A removable wing sits on this deck in a drone's fuselage, with the top at z 185 and the inner walls there at y ±67.4 from x 388 to 480, ±59.7 at x 600 and ±56.9 at x 630. Three 3 mm frames, centred at x 392, 486 and 625, reach up to it with 20 mm tabs at y ±25; the wing brings two 6 mm dowels at x 494, y ±46, and plugs into two sockets of 30 × 10 mm at x 515, y ±14. The dowels carry 150 N sideways or lengthwise between them, hands must reach into both bays between the frames from above, and 150 a year are needed for damp fields.

The deck has to place the wing, hold the sockets and still leave the bays open. I cut it by laser from 3 mm birch plywood and seal it, so dowel holes, sockets and frame slots come from one set-up and agree with each other.

Each dowel bears with 75 N on 6 × 3 mm, about 4 MPa, which plywood carries. The holes are 6.3 mm, so the wing drops on by hand.

The edges follow the narrowing walls with about 0.4 mm of room. Two windows, from x 402 to 476 and from 536 to 618, open the bays; they are 82 mm wide with 5 mm corners. The 60 mm of deck between them stays whole for the dowels, the sockets and the middle frame's tabs. The slots have 0.2 mm of play for glue.

CAD program (CadQuery, mm):

```python
"""Wing deck. The centre wing lies on it, located by two dowels.

x runs aft from the nose tip and y to the right, as in the aircraft; z = 0 is the middle of the plywood, so the top, at z 185 in the aircraft, is at 1.5 here."""

import math
import cadquery as cq

LEFT, RIGHT = -1, 1
SIDES = (LEFT, RIGHT)
HULL_WALL = 1.5
GAP = 0.4  # between the deck's edge and the wall
PLY = 3
PLAY = 0.2  # tabs and sockets in their slots
HULL = (  # x, half width, keel, crown
    (0, 0, 119, 119), (20, 31, 88, 151), (64, 53, 70, 177), (112, 65, 61, 192), (160, 72, 57, 202), (230, 77, 57, 211),
    (300, 78, 60, 217), (380, 78, 64, 221), (480, 78, 64, 221), (600, 71, 73, 215), (730, 60, 83, 203), (860, 49, 93, 190),
    (917, 43, 99, 185), (955, 36, 107, 180), (978, 31, 115, 178), (1000, 27, 122, 176), (1020, 25, 124, 174), (1045, 21, 128, 170))
HULL_FULLNESS = 2.3  # 2 would be an ellipse
WING_FRAME_X = 392
BAY_FRAME_X = 486
REAR_FRAME_X = 625
TAB = 20
DECK_X, DECK_TAB_Y, DECK_WINDOWS = (388, 630), 25, ((402, 476), (536, 618))
WING_X = 403
WING_Z = 185
PIN_AT = (91, 46)
PIN = (6, 16)
CONNECTOR, CONNECTOR_AT = (30, 10, 10), (112, 14)  # 9 + 2 contacts


def sin(angle):
    return math.sin(math.radians(angle))


def cos(angle):
    return math.cos(math.radians(angle))


def steps(start, end, count):
    return [start + (end - start) * k / count for k in range(count + 1)]


def faired(rows, at):
    """The values of a table at a station, on curves that pass through its rows and never overshoot them."""
    k = max(0, min(len(rows) - 2, sum(row[0] <= at for row in rows) - 1))
    span = rows[k + 1][0] - rows[k][0]
    t = (at - rows[k][0]) / span

    def slope(row, column):
        rates = [(rows[m + 1][column] - rows[m][column]) / (rows[m + 1][0] - rows[m][0]) for m in (row - 1, row) if 0 <= m < len(rows) - 1]
        return 2 * rates[0] * rates[-1] / (rates[0] + rates[-1]) if rates[0] * rates[-1] > 0 else 0

    return [blend(rows[k][c], rows[k + 1][c], span * slope(k, c), span * slope(k + 1, c), t) for c in range(1, len(rows[0]))]


def blend(a, b, rate_a, rate_b, t):
    return (1 + 2 * t) * (1 - t) ** 2 * a + t * (1 - t) ** 2 * rate_a + t * t * (3 - 2 * t) * b + t * t * (t - 1) * rate_b


def round_nosed(rows):
    """A table keyed by the root of the distance from its tip, so that the nose comes out round."""
    return tuple((math.sqrt(row[0] - rows[0][0]), *row[1:]) for row in rows)


def oval(angle, fullness):
    """Across and up on a unit section, at an angle from its crown."""
    radius = (abs(cos(angle)) ** fullness + abs(sin(angle)) ** fullness) ** (-1 / fullness)
    return radius * sin(angle), radius * cos(angle)


def hull(x, angle):
    half, keel, crown = faired(round_nosed(HULL), math.sqrt(max(x, 0)))
    across, up = oval(angle, HULL_FULLNESS)
    return cq.Vector(x, half * across, (keel + crown) / 2 + (crown - keel) / 2 * up)


def inward(surface, station, u):
    along = surface(station + 0.01, u) - surface(station - 0.01, u)
    return along.cross(surface(station, u + 1e-4) - surface(station, u - 1e-4)).normalized() * (-1 if surface is hull else 1)


def under(surface, station, u, depth):
    """The point that lies a depth under a surface, in the plane of a station."""
    if not depth:
        return surface(station, u)
    axis, at = (cq.Vector(1, 0, 0), station - depth) if surface is hull else (cq.Vector(0, 1, 0), station)
    for _ in range(4):
        point = surface(at, u) + inward(surface, at, u) * depth
        at += station - point.dot(axis)
    return point + axis * (station - point.dot(axis))


PINS = [(PIN_AT[0], side * PIN_AT[1]) for side in SIDES]
CONNECTORS = [(CONNECTOR_AT[0], side * CONNECTOR_AT[1]) for side in SIDES]
SOCKETS = [(WING_X + x, y) for x, y in CONNECTORS]


def oblong(x0, x1, y0, y1, radius):
    return (
        cq.Workplane("XY")
        .box(x1 - x0, y1 - y0, 2 * PLY)
        .edges("|Z")
        .fillet(radius)
        .translate(((x0 + x1) / 2, (y0 + y1) / 2, 0))
    )


def inner_half(x, z):
    """Half the fuselage's width inside, less the gap, at a height above its widest line."""
    low, high = 0, 90
    for _ in range(20):
        middle = (low + high) / 2
        low, high = (middle, high) if under(hull, x, middle, HULL_WALL + GAP).z > z else (low, middle)
    return under(hull, x, low, HULL_WALL + GAP).y


edge = [(x, inner_half(x, WING_Z)) for x in steps(*DECK_X, 8)]
deck = (
    cq.Workplane("XY")
    .spline(edge)
    .lineTo(DECK_X[1], -edge[-1][1])
    .spline([(x, -y) for x, y in reversed(edge)])
    .close()
    .extrude(PLY / 2)
    .mirror("XY", union=True)
)
for ends in DECK_WINDOWS:
    deck = deck.cut(oblong(*ends, -41, 41, 5))
deck = (
    deck
    .pushPoints([(x, side * DECK_TAB_Y) for x in (WING_FRAME_X, BAY_FRAME_X, REAR_FRAME_X) for side in SIDES])
    .rect(PLY + PLAY, TAB + PLAY)
    .cutThruAll()
    .pushPoints(SOCKETS)
    .rect(CONNECTOR[0] + PLAY, CONNECTOR[1] + PLAY)
    .cutThruAll()
    .pushPoints([(WING_X + x, y) for x, y in PINS])
    .circle(PIN[0] / 2 + 0.15)
    .cutThruAll()
)

result = deck
```
